Wanted: a seal for an air line that crosses the joint between two plates of a robot tool changer. There are four in each changer, so 3,200 a year.

It sits in the robot's plate, round a 5 mm port that takes an M5 fitting. Depths are from that plate's face. The seat is 7.2 mm in diameter down to 1.2 mm, then 6.6 mm down to a floor at 2.6 mm. Just above the floor an undercut 0.8 mm high opens to 7.4 mm. The other plate has a flat face with a 5 mm port, and closes until the two faces touch.

The line carries dry, filtered air at up to 6.9 bar, indoors. The lock has little force to spare while it closes, and it squeezes all four seals at once. The seal must stay in its seat when the plates part, and a fitter must be able to change it by hand.

Dry air indoors suits NBR, and the weak closing force asks for a soft grade, 40 Shore A. The seal is a bushing pressed in a simple mould.

It is 3.0 mm high and stands 0.4 mm proud, so the flat face squeezes it by 13 percent. The upper part is a wall only 0.95 mm thick with a fully round bead, which touches on a narrow ring and yields easily. Its 7.5 mm outside is a light squeeze in the 7.2 mm seat.

Below it, a 6.6 mm neck leads to a 7.4 mm foot, 0.8 mm high, that snaps into the undercut. Air pressure pushes the foot outward and holds it there, and it can still be picked out by hand. The bore is moulded at 5 mm or more. Rubber keeps its volume, so when the plates close, the squeezed wall bulges inward and leaves about 4.5 mm. That is still wider than the bore of an M5 fitting, which is under 4 mm. The mould parts under the bead, which keeps flash off the sealing band.

CAD program (OpenSCAD, mm):

```openscad
// Port seal. A rubber bushing with a round bead, and a foot that the air presses into the seat's undercut; z = 0 is the foot.

$fn = 96;

PORT_D = 5;
SEAL_SEAT_DEPTH = 1.2;
// the undercut holds the seal's foot
THROAT_D = 6.6;
THROAT_DEPTH = 2.6;
UNDERCUT_D = 7.4;
UNDERCUT_W = 0.8;
LEAD = 0.2;
// soft, 40 Shore A, so that the lock's weak closing force can squeeze all four
SEAL_D = 7.5;
SEAL_BORE = 5.6;
SEAL_PROUD = 0.4;
SEAL_NECK_Z = THROAT_DEPTH - SEAL_SEAT_DEPTH;
SEAL_BEAD_R = (SEAL_D - SEAL_BORE) / 4;
SEAL_BEAD_Z = THROAT_DEPTH + SEAL_PROUD - SEAL_BEAD_R;

module seal_profile() {
    bead = [for (i = [0 : $fn / 2])
        let (a = i * 360 / $fn)
        [(SEAL_D + SEAL_BORE) / 4 + SEAL_BEAD_R * cos(a), SEAL_BEAD_Z + SEAL_BEAD_R * sin(a)]];

    polygon(concat([
        [SEAL_BORE / 2, SEAL_NECK_Z + LEAD],
        [PORT_D / 2, SEAL_NECK_Z],
        [PORT_D / 2, 0],
        [UNDERCUT_D / 2 - LEAD, 0],
        [UNDERCUT_D / 2, LEAD],
        [UNDERCUT_D / 2, UNDERCUT_W],
        [THROAT_D / 2, UNDERCUT_W],
        [THROAT_D / 2, SEAL_NECK_Z],
        [SEAL_D / 2, SEAL_NECK_Z]
    ], bead));
}

module seal() {
    rotate_extrude() seal_profile();
}

seal();
```
